A toy penguin's flipper beats when a push rod works the inner arm of this lever; 60,000 are needed a year. With the hinge axis as datum, a 2 mm steel pin carries it between bosses 16.4 mm apart; when the flipper is down, the rod's flat pad lies 5.7 mm below the axis, from 13.8 to 22.8 mm inboard, and it then sinks 6 mm, which should swing the flipper about 18 degrees, while a spring (4.8 mm inside, 10 mm long, 2.3 N) presses the arm down 14 mm inboard, from a deck 9 mm above the axis. Outboard, at 40.5 degrees from plumb, the lever holds a soft TPE paddle that is 16 mm wide and 6.4 mm thick from 11 to 24 mm out, and that passes at most 0.2 N m.

A stroke of 6 mm and a swing of 18 degrees ask for an arm of about 19 mm; I put the nose at 19.5 mm, over the pad. The nose is round and stands 1 mm below the arm, so that it alone rides on the pad. The arm is 12 mm wide and 3.7 mm thick: 200 N mm gives about 7 MPa, which is low for polypropylene. I choose that plastic because common TPE grades bond to it when they are moulded over it.

The paddle's stub is 21 mm long and about 3.4 mm thick, which leaves some 1.5 mm of TPE on each face. A groove across each face keys the paddle as well. The barrel is 16 mm long, with 0.2 mm of play at each boss. A short stud, 1 mm below the axis at its foot, centres the spring. The mould parts across the hinge, with a core pin from each end, so the pin hole of about 2.2 mm tapers both ways.

The model, in CadQuery:

```python
"""Flipper lever. The left lever about its hinge: the stub hangs outboard, the arm lies on the push rod."""

import math
import cadquery as cq

RIB_DRAFT = 0.6  # degrees, on ribs, bosses and core pins
PLAY = 0.2  # running play between mouldings
LEAD_IN = 0.4
PIN_D = 2
SHOULDER_X = 55
SHOULDER_Z = 133
FLIPPER_HANG = 40.5
PADDLE_W = 16
PADDLE_T = 3.5
BARREL_D = 6.4
STUB_L = 21
LEVER_ARM, LEVER_W, LEVER_T, LEVER_DROP, LEVER_SPRING_X = 19.5, 12, 3.7, 1, 41
FLIPPER_SPRING = (0.4, 5.6, 7, 19)
ROD_TOP = SHOULDER_Z - LEVER_DROP - LEVER_T - 1


def tan(degrees):
    return math.tan(math.radians(degrees))


def peg(d, root, tip, draft=RIB_DRAFT):
    """A round boss or core pin along z: diameter d at its tip, wider by its draft toward the root."""
    high = abs(tip - root)
    post = cq.Solid.makeCone(
        d / 2 + high * tan(draft), d / 2, high, cq.Vector(0, 0, root), cq.Vector(0, 0, tip - root)
    )
    return cq.Workplane(obj=post)


def pad(xs, ys, high):
    """A rib or block up from z = 0: xs by ys at its tip, wider by its draft toward the root."""
    grow = high * tan(RIB_DRAFT)
    return (
        cq.Workplane("XY", origin=(sum(xs) / 2, sum(ys) / 2, 0))
        .rect(xs[1] - xs[0] + 2 * grow, ys[1] - ys[0] + 2 * grow)
        .extrude(high, taper=RIB_DRAFT)
    )


arm = (-LEVER_DROP - LEVER_T, -LEVER_DROP)

stub = pad((0.1 - PADDLE_T / 2, PADDLE_T / 2 - 0.1), (-STUB_L, 0), LEVER_W / 2)
for side in (1, -1):  # grooves that key the paddle
    stub = stub.cut(peg(1.6, LEVER_W / 2, 0).translate((side * PADDLE_T / 2, 3 - STUB_L, 0)))

# one half of the lever, lying on its middle plane
half = (
    peg(BARREL_D, 0, PADDLE_W / 2)
    .union(stub.rotate((0, 0, 0), (0, 0, 1), FLIPPER_HANG))
    .union(pad((-LEVER_ARM - 0.6, 0), (arm[0], arm[1] - 0.04), LEVER_W / 2))
    .union(  # nose
        peg(LEVER_T - 0.08, 0, LEVER_W / 2).translate((-LEVER_ARM, ROD_TOP - SHOULDER_Z + LEVER_T / 2, 0))
    )
)

# pin hole, tapered for its core pin: its nominal diameter half way down, with a lead-in
hole_d = PIN_D + PLAY
half = half.cut(peg(hole_d - PADDLE_W / 2 * tan(RIB_DRAFT), PADDLE_W / 2, 0)).cut(
    peg(hole_d - 0.2, PADDLE_W / 2, PADDLE_W / 2 - LEAD_IN - 0.1, draft=45)
)

lever = half.mirror("XY", union=True).rotate((0, 0, 0), (1, 0, 0), 90)
lever = lever.union(  # centres the spring
    peg(FLIPPER_SPRING[1] - 2.2, arm[1] - 1, arm[1] + 1.5, draft=10).translate((LEVER_SPRING_X - SHOULDER_X, 0, 0))
)

result = lever
```
